The fixed middle of a drone's outrunner motor holds the stator and both shaft bearings, and stands on four lugs with M4 clearance holes on a 50 mm square. Measured up from the lugs' face, the stator (62 mm bore) sits from 13 to 29 mm, and its windings hang to 9 mm outside a 36 mm radius; the bearings, 28 × 7 mm, sit at 4 to 11 and 26 to 33 mm with a 1.5 mm preload spring under the upper one, a 24 mm collar turns between them, and the spinning bell clears 37 mm. Three 5 mm phase leads, 16 mm wide together, drop 38 mm from the axis. It takes 160 N of lift, 10.8 N m of peak torque and the stator's heat, outdoors; 400 are needed a year.

Both bearings and the stator must share one axis, or the air gap varies. So I turn their three seats in one chucking, from 6061-T6, which also conducts heat to the mount.

The lower bearing butts upward against a shoulder left by a 25 mm bore, and this carries the lift. That bore clears the turning collar by 0.5 mm. The upper seat is 1.5 mm deeper than its bearing, for the spring.

The stator is bonded on a 61.94 mm seat. Peak torque loads the bond with only about 0.1 MPa. A 65 mm step below sets its height and stays inside the windings.

The 82 mm flange is 7 mm thick and tapped M4. A 22 mm notch in its edge passes the phase leads. Ten 11 mm vents let air through and leave about 3 mm of metal between them.

The part in FreeCAD (millimetres):

```python
"""Stator carrier. The lugs' face lies at z = 47, and the motor's axis is Z."""

import math
import FreeCAD as App
import Part
from FreeCAD import Vector

LEAD_IN = 0.4
GLUE_GAP = 0.06
SMALL_MILL_R = 3.2
MOTOR_HOLES = 25
MOTOR_Z = 47
BEARING = (15, 28, 7)  # 6902, sealed, clearance C3
BEARING_Z = (51, 73)
BEARING_SEAT = 28.02
PRELOAD_ROOM = 1.5
CARRIER_D, CARRIER_T, CARRIER_STEP_D, TOWER_D, TOWER_BORE = 82, 7, 65, 34, 25
TOWER_TOP = BEARING_Z[1] + BEARING[2]
VENT_D, VENT_R, VENTS = 11, 22.7, 10
PHASE_NOTCH_X = -34
PHASE_NOTCH_W = 22
STATOR_BORE = 62
STACK_Z = 60
STACK = 16
UP = Vector(0, 0, 1)


def polar(radius, angle):
    return radius * math.cos(math.radians(angle)), radius * math.sin(math.radians(angle))


def spun(point, angle):
    c, s = polar(1, angle)
    return point[0] * c - point[1] * s, point[0] * s + point[1] * c


MOTOR_SCREWS = [spun((MOTOR_HOLES, MOTOR_HOLES), 90 * k) for k in range(4)]


def turned(outside, inside):
    """Revolves a profile of (diameter, z) points, both lists rising in z."""
    points = [Vector(d / 2, 0, z) for d, z in (*outside, *reversed(inside))]
    profile = Part.Face(Part.makePolygon(points + points[:1]))
    return profile.revolve(Vector(0, 0, 0), UP, 360)


def barrel(d, low, high, edge=LEAD_IN):
    return (d - 2 * edge, low), (d, low + edge), (d, high - edge), (d - 2 * edge, high)


STACK_TOP = STACK_Z + STACK
CARRIER_OUTSIDE = (
    *barrel(CARRIER_D, MOTOR_Z, MOTOR_Z + CARRIER_T, 0.8), (CARRIER_STEP_D, MOTOR_Z + CARRIER_T), (CARRIER_STEP_D, STACK_Z), (STATOR_BORE - GLUE_GAP, STACK_Z),
    (STATOR_BORE - GLUE_GAP, STACK_TOP - 0.8), (STATOR_BORE - 1.6, STACK_TOP), (TOWER_D, STACK_TOP), (TOWER_D, TOWER_TOP - LEAD_IN), (TOWER_D - 2 * LEAD_IN, TOWER_TOP),
)
CARRIER_INSIDE = (
    (BEARING_SEAT + 2 * LEAD_IN, MOTOR_Z), (BEARING_SEAT, MOTOR_Z + LEAD_IN), (BEARING_SEAT, BEARING_Z[0] + BEARING[2]), (TOWER_BORE, BEARING_Z[0] + BEARING[2]),
    (TOWER_BORE, BEARING_Z[1] - PRELOAD_ROOM), (BEARING_SEAT, BEARING_Z[1] - PRELOAD_ROOM), (BEARING_SEAT, TOWER_TOP - LEAD_IN), (BEARING_SEAT + 2 * LEAD_IN, TOWER_TOP),
)
CARRIER_VENTS = [polar(VENT_R, 360 * k / VENTS) for k in range(VENTS)]


def phase_notch():
    """The phase leads drop through it, and pass under the magnet ring."""
    corner = Vector(PHASE_NOTCH_X - PHASE_NOTCH_W, -PHASE_NOTCH_W / 2, MOTOR_Z)
    notch = Part.makeBox(PHASE_NOTCH_W, PHASE_NOTCH_W, CARRIER_T, corner)
    upright = [e for e in notch.Edges if abs(e.CenterOfMass.z - MOTOR_Z - CARRIER_T / 2) < 0.01]
    return notch.makeFillet(SMALL_MILL_R, upright)


carrier = turned(CARRIER_OUTSIDE, CARRIER_INSIDE)
cutters = [phase_notch()]
for x, y in CARRIER_VENTS:
    cutters.append(Part.makeCylinder(VENT_D / 2, STACK_TOP - MOTOR_Z, Vector(x, y, MOTOR_Z), UP))
for x, y in MOTOR_SCREWS:
    cutters.append(Part.makeCylinder(4 / 2, CARRIER_T, Vector(x, y, MOTOR_Z), UP))
for cutter in cutters:
    carrier = carrier.cut(cutter)

result = carrier.removeSplitter()
Part.show(result)
```
